Please design the slide that carries one roller jaw in the front chuck of a tube cutter. Four work at 90 degrees, 800 a year in all.

Datum: the chuck's axis and the front face of the keepers.

- The slide runs radially in a faceplate slot 54 mm wide and 20 mm deep. Keepers 8 mm thick cover the slot, but for a 31 mm gap along its middle. Slot and keepers begin 115 mm from the axis.
- A wheel with 40 teeth of module 2 drives it. The wheel's centre lies 201.8 mm out and 65 mm beside the slot's middle, on the counter-clockwise side seen from the front. A pinion with 20 teeth on the same shaft, tooth in line with tooth, meshes with a ring gear of 192 teeth round the chuck's axis, both of module 2. With the gripping line 110 mm out, the ring has a tooth on the slot's middle line.
- The jaw is 30 mm wide and seats 1 mm ahead of the keepers. Its two M8 holes lie 100 and 155 mm outward from the gripping line, which travels from 8.5 to 113 mm off the axis.
- A pocket in the slot's floor, 18 mm wide and 6.5 mm deep, runs from 148.5 to 283 mm. It is there to end the stroke before the air cylinders bottom.
- The jaw pushes with 810 N, up to 55 mm ahead of the keepers.
- A drum of 338 mm inside radius surrounds everything.

The slide is a tee: a 53.9 mm foot under the keepers and a 30 mm neck that rises between them to the jaw.

- **Teeth:** they are cut into one flank of the foot, so no separate rack has to be fitted. Their roots stay 7.5 mm outside the neck. They cover about 143 mm, the 104.5 mm stroke and some run-on at each end.
- **Length:** 182 mm. Fully in, 110 mm is still guided, against a tilting moment of 810 x 73 = 59 N m about the foot's middle. Fully out, it ends 330 mm from the axis, inside the drum. The inner end never comes closer than 43.5 mm, clear of the neighbouring slides.
- **Stop:** a boss of 30 x 16 mm under the sole runs in the 134.5 mm pocket. The difference is the stroke, so the faceplate takes the end load and the cylinders don't.

It is milled from 42CrMo4 bar and nitrided, because teeth and ways rub under load in dust. The sole is ground afterwards, for 0.05 mm of play both at the slot's floor and under the keepers.

CAD program (CadQuery, mm):

```python
"""Front slide."""

import math
import cadquery as cq


def both(half, middle=0):
    return (middle - half, middle + half)


def meshed(direction, teeth, pinion_teeth):
    """The turn of a pinion that stands in this direction from a wheel with a tooth on +x."""
    return direction + 180 + (180 + direction * teeth) / pinion_teeth


TUBE_D = 220
TUBE_LEAST = 20
PITCH = {8: 1.25}
BACKLASH = {2: 0.1}  # off each tooth's thickness, by the module
GRIP_R, JAW_RANGE = TUBE_D / 2, ((TUBE_LEAST - TUBE_D) / 2 - 1.5, 3)  # the jaws close to 17 and open to 226
KEEPER_T = 8
SLOT_FLOOR = -28
SLIDE_PLAY = 0.05
JAW_SEAT = 1
JAW_MODULE = 2
RING_TEETH = 192
SMALL_TEETH = 20
LARGE_TEETH = 40
FRONT_SLOT, FRONT_NECK, FRONT_SLIDE_X = 54, 30, (35, 217)
FRONT_BOSS_X, FRONT_BOSS_W, FRONT_BOSS_H, FRONT_BOSS_R = (140, 170), 16, 6, 5  # under each slide
LARGE_R = JAW_MODULE * LARGE_TEETH / 2
DOUBLE_Y = FRONT_SLOT / 2 - JAW_MODULE + LARGE_R  # the double pinion, between ring gear and rack
DOUBLE_X = math.sqrt((JAW_MODULE * (RING_TEETH + SMALL_TEETH) / 2) ** 2 - DOUBLE_Y**2)
DOUBLE_TURN = meshed(math.degrees(math.atan2(DOUBLE_Y, DOUBLE_X)), RING_TEETH, SMALL_TEETH)
JAW_SCREW_D, JAW_SCREW_LENGTH, JAW_SCREW_X, JAW_SCREW_Z = 8, 30, (100, 155), 18


def block(xs, ys, zs):
    """A box between two values on each axis."""
    size = [b - a for a, b in (xs, ys, zs)]
    return cq.Workplane("XY").box(*size, centered=False).translate((xs[0], ys[0], zs[0]))


def rack_gaps(module, gap_x, span, pitch_y, way, z0, z1):
    """The tooth gaps within a span of a rack along x, with one at gap_x; way: +1 if the teeth point to +y."""
    pitch, slope = math.pi * module, math.tan(math.radians(20))
    half = pitch / 4 + BACKLASH[module] / 2
    steps = range(math.ceil((span[0] - gap_x) / pitch), math.floor((span[1] - gap_x) / pitch) + 1)
    corners = [
        (s * (half + slope * h * module), way * h * module)
        for s, h in ((-1, -1.25), (1, -1.25), (1, 1.25), (-1, 1.25))
    ]
    gap = cq.Workplane("XY", origin=(0, 0, z0)).polyline(corners).close().extrude(z1 - z0).val()
    return (
        cq.Workplane("XY")
        .pushPoints([(gap_x + k * pitch, pitch_y) for k in steps])
        .eachpoint(lambda place: gap.moved(place), useLocalCoordinates=True)
    )


def tee_slide(span, slot, neck):
    wide = block(span, both(slot / 2 - SLIDE_PLAY), (SLOT_FLOOR + SLIDE_PLAY, -KEEPER_T - SLIDE_PLAY))
    return wide.union(block(span, both(neck / 2), (SLOT_FLOOR + SLIDE_PLAY, JAW_SEAT)))


def front_slide_blank():  # x from the line on which the jaw grips
    boss = (
        block(FRONT_BOSS_X, both(FRONT_BOSS_W / 2), (SLOT_FLOOR - FRONT_BOSS_H, SLOT_FLOOR + 1))
        .edges("|Z")
        .fillet(FRONT_BOSS_R)
    )
    # Tapped holes, to three pitches past the screws' tips
    taps = (
        cq.Workplane("XY", origin=(0, 0, JAW_SCREW_Z))
        .pushPoints([(x, 0) for x in JAW_SCREW_X])
        .circle(JAW_SCREW_D / 2)
        .extrude(-JAW_SCREW_LENGTH - 3 * PITCH[JAW_SCREW_D])
    )
    return tee_slide(FRONT_SLIDE_X, FRONT_SLOT, FRONT_NECK).union(boss).cut(taps)


def front_slide_gaps():
    mesh = DOUBLE_X - GRIP_R
    return rack_gaps(
        JAW_MODULE,
        mesh + LARGE_R * math.radians(DOUBLE_TURN + 90),
        (mesh - 20, mesh - JAW_RANGE[0] + 22),
        DOUBLE_Y - LARGE_R,
        1,
        SLOT_FLOOR,
        0,
    )


result = front_slide_blank().cut(front_slide_gaps())
```
